Needed: 60 leaf springs a year, two for each insect-sized robot. The spring carries a shaking magnet at one end and a fixed rear leg at the other.

x runs forward from the rear plate's back face, z up from the spring's centre line.
- Rear plate, x = 0 to 0.15: slot 1.75 x 0.25 mm, upright.
- Root plate, x = 2.5 to 2.65: slot 2.35 x 0.25 mm. The spring enters from the front and must stop on both plates.
- Rear leg: 0.15 mm sheet, front face at x = −0.7, slot 0.96 x 0.16 mm.
- Magnet: 2.0 mm diameter, 46 mg, axis across the spring at x = 10.9, placed within 0.05 mm. A linkage is bonded round it.
- Stiffness at the magnet, sideways: 140 to 220 N/m.
- Travel: ±0.4 mm at about 180 Hz, ±0.55 mm at the stops.
- Decks at z = ±2.45. The laser holds ±0.1 mm.

Tens of thousands of strokes in every run ask for spring steel. I use 301 sheet, 0.1 mm thick, laser-cut, tumbled and blackened. At 0.15 mm it would be 3.4 times as stiff, far over the range.

The free beam is 1.5 mm high. Its first 2.1 mm in front of the root plate is 2.7 mm high, which brings the stiffness to about 170 N/m. That heavy root is also the shoulder on the root plate; a 2.1 mm high length behind it stops on the rear plate. At the stops the narrow section sees 0.55 × 0.17 × 6.15 = 0.58 N mm, or 230 MPa on 0.0025 mm³. The necks have 0.3 mm fillets.

The pad is 2.6 x 3.2 mm. Its hole is reamed to 2.05 mm, since the laser can't place the magnet closely enough. A pointed tail, 0.8 mm wide, takes the leg.

The part in build123d (millimetres):

```python
"""Cantilever. The spring of one drive: tail for the rear leg, shoulders for rear plate and root plate, free beam and magnet pad.

Drawn flat: X is the brief's x, Y is the brief's z, and the sheet's thickness runs along Z."""

import math
from build123d import *

SHEET = 0.15
CORNER_R = 0.1
TAB_PROUD, TAB_POINT, TAB_TIP = 0.05, 0.35, 0.2  # the lead-in of a pointed tab
TAB_TAPER = 0.1  # and of a flush one, on each edge
REAR_X, ROOT_X = 0.0, 2.5
BEAM = 0.1
BEAM_WIDTH = 1.5
ROOT_SEAT, ROOT_STOP = 2.1, 2.7  # height between rear plate and root plate, and of the heavy root that stops against the latter
ROOT_LENGTH = 2.1  # of that root, which sets the first mode
TAIL_X = -0.7
TAIL_WIDTH = 0.8
PAD_LENGTH, PAD_HEIGHT = 2.6, 3.2
MAGNET_X = 10.9
MAGNET_D = 2.0
MAGNET_SEAT = MAGNET_D + 0.05  # reamed, with the glue line
FROM_CORNER = (Align.MIN, Align.CENTER)


class Tab(BaseSketchObject):
    """A tab along +Y that passes through one sheet and ends in a point, or tapers and ends flush."""

    def __init__(self, width, rotation=0, pointed=True):
        tip = [(width / 2, SHEET + TAB_PROUD), (TAB_TIP / 2, SHEET + TAB_PROUD + TAB_POINT)]
        half = [(width / 2, 0), *(tip if pointed else [(width / 2 - TAB_TAPER, SHEET)])]
        outline = Wire.make_polygon(half + [(-x, y) for x, y in reversed(half)])
        super().__init__(Face(outline), rotation)


stop_x, pad_x = ROOT_X + SHEET, MAGNET_X - PAD_LENGTH / 2
with BuildPart() as beam:
    with BuildSketch() as outline:
        with Locations((TAIL_X, 0)):
            Rectangle(MAGNET_X - TAIL_X, BEAM_WIDTH, align=FROM_CORNER)
            Tab(TAIL_WIDTH, rotation=90)
        with Locations((stop_x, 0)):
            Rectangle(ROOT_LENGTH, ROOT_STOP, align=FROM_CORNER)
            Rectangle(ROOT_X - REAR_X, ROOT_SEAT, align=(Align.MAX, Align.CENTER))
        with Locations((MAGNET_X, 0)):
            RectangleRounded(PAD_LENGTH, PAD_HEIGHT, 3 * CORNER_R)
            Circle(MAGNET_SEAT / 2, mode=Mode.SUBTRACT)
        necks = outline.vertices().filter_by_position(Axis.X, stop_x + ROOT_LENGTH / 2, pad_x + CORNER_R)
        fillet(necks.filter_by(lambda v: math.isclose(abs(v.Y), BEAM_WIDTH / 2)), 3 * CORNER_R)
    extrude(amount=BEAM)

result = beam.part
```
